A small camera hangs near the top of a rover's mast and pans on a flat servo. I need the piece that holds that servo; five a year.

The mast is 20 × 20 mm slotted profile with a 6 mm slot down its front face, and M4 slot nuts fit anywhere along it. Datum: that front face, and the servo's top face as height 0. The servo is a can 24 mm across and 10 high, with its axis 25 mm out from the mast. It hangs from above by two M2 screws, 5 mm either side of the axis across the mast. The camera swings below it. The mast ends 16 mm above the datum.

Servo and camera weigh some 50 g, and the servo can twist with 0.3 N m. It's outdoors, on a machine that rattles.

Half a newton of camera asks for very little, so I take a stock angle, 35 × 25 × 3 mm 6063, saw off 20 mm and drill three holes. That width matches the mast.

The 25 mm leg lies flat on the mast and points down; the 35 mm leg stands out over the servo. The servo's axis is 25 mm out, so the leg passes its screws by 10 mm. The can itself reaches 2 mm beyond the end, which does no harm.

One M4 screw into a slot nut holds the bracket. It sits 15 mm below the top, so the height can be set before tightening. The leg's full-width contact with the mast steadies it against the servo's 0.3 N m. The M4 has to be tightened before the servo goes on, because the camera then hangs in front of it.

CAD program (CadQuery, mm):

```python
"""Pan bracket, drawn upside down: y runs out from the mast's front face, z runs down from the bracket's top, and the servo's top face lies at z = 3."""

import cadquery as cq

CLEAR = {2: 2.4, 3: 3.4, 4: 4.5, 5: 5.5, 6: 6.6}
MAST = 20
BRACKET_T, BRACKET_LEG, BRACKET_SCREW = 3, 25, 15
PAN_REACH = 25
MICRO_SCREWS = 5  # flat can of a 0.3 N m servo

PAN_HOLES = [(s * MICRO_SCREWS, PAN_REACH) for s in (1, -1)]
reach = 35
width = MAST
holes = PAN_HOLES
hole = 2

# A stock angle along x, with its corner on the axis and its legs toward +y and +z.
result = (
    cq.Workplane("YZ")
    .polyline([
        (0, 0),
        (reach, 0),
        (reach, BRACKET_T),
        (BRACKET_T, BRACKET_T),
        (BRACKET_T, BRACKET_LEG),
        (0, BRACKET_LEG),
    ])
    .close()
    .extrude(width / 2, both=True)
    .copyWorkplane(cq.Workplane("XZ"))
    .pushPoints([(0, BRACKET_SCREW)])
    .hole(CLEAR[4], BRACKET_T)
    .copyWorkplane(cq.Workplane("XY", origin=(0, 0, BRACKET_T)))
    .pushPoints(holes)
    .hole(CLEAR[hole], BRACKET_T)
)
```
